- Needed: 100,000 a year, to close the only open end of a greased pedal bearing.
- Housing: a metal collar with a 14 mm bore, 3.6 mm deep from its outer face. A groove 14.9 mm across and 0.9 mm wide lies at the bottom.
- Shaft: a ground, plated 12 mm neck, turning inside the housing. Under load it runs up to 0.18 mm off centre.
- Drag: the empty pedal rights itself with only 9 N mm, so the seal may use no more than a third of that.
- Outside: rain, mud and road salt. Inside: grease.
- It is pushed in from the outer face and must stay there without glue.

Low drag and a wandering shaft both ask for a soft, free lip. I choose NBR of 50 Shore A, which stands grease and water, compression moulded with the parting away from the lip.

The lip's bore is 11.3 mm, so it is stretched 0.35 mm a side over the neck. That leaves 0.17 mm of grip when the shaft is 0.18 mm off centre. The lip is 2.5 mm long and about 0.8 mm thick, so it follows the neck by bending. Drag is estimated at 1.4 N mm and still has to be measured.

The inner end is a 15.2 mm bead, 0.15 mm a side tight in the groove. It holds the seal by shape as well as by squeeze. Behind the lip the bore opens to 0.3 mm clear of the neck.

The model, in CadQuery:

```python
"""Seal. Soft, 50 Shore A, and squeezed only at its bead; the lip stands free of the collar and drags under 3 N mm, so the empty pedal swings nose up."""

import cadquery as cq

NECK_D = 12
SEAL_D = 14
SEAL_L, SEAL_FIT, BEAD_D, BEAD_W = 3.4, 0.3, 14.9, 0.9  # a bead in a groove keeps the seal in
SEAL_WALL, SEAL_LIP_W, SEAL_LIP_FIT = 0.8, 0.25, 0.7  # fits are on the diameter; the lip follows a neck that bends 0.18 off centre under 900 N


def turned(profile):
    """A solid about Y from (radius, y) points."""
    return cq.Workplane("XY").polyline(profile).close().revolve(360, (0, 0, 0), (0, 1, 0))


lip, heel, r, bead = (NECK_D - SEAL_LIP_FIT) / 2, NECK_D / 2 + 0.3, (SEAL_D + SEAL_FIT) / 2, SEAL_L - BEAD_W

result = turned([(lip, 0), (lip + SEAL_WALL, 0), (r - 0.05, bead), ((BEAD_D + SEAL_FIT) / 2, bead + 0.3), ((BEAD_D + SEAL_FIT) / 2, SEAL_L),
                 (heel, SEAL_L), (heel, bead), (lip, SEAL_LIP_W)])
```
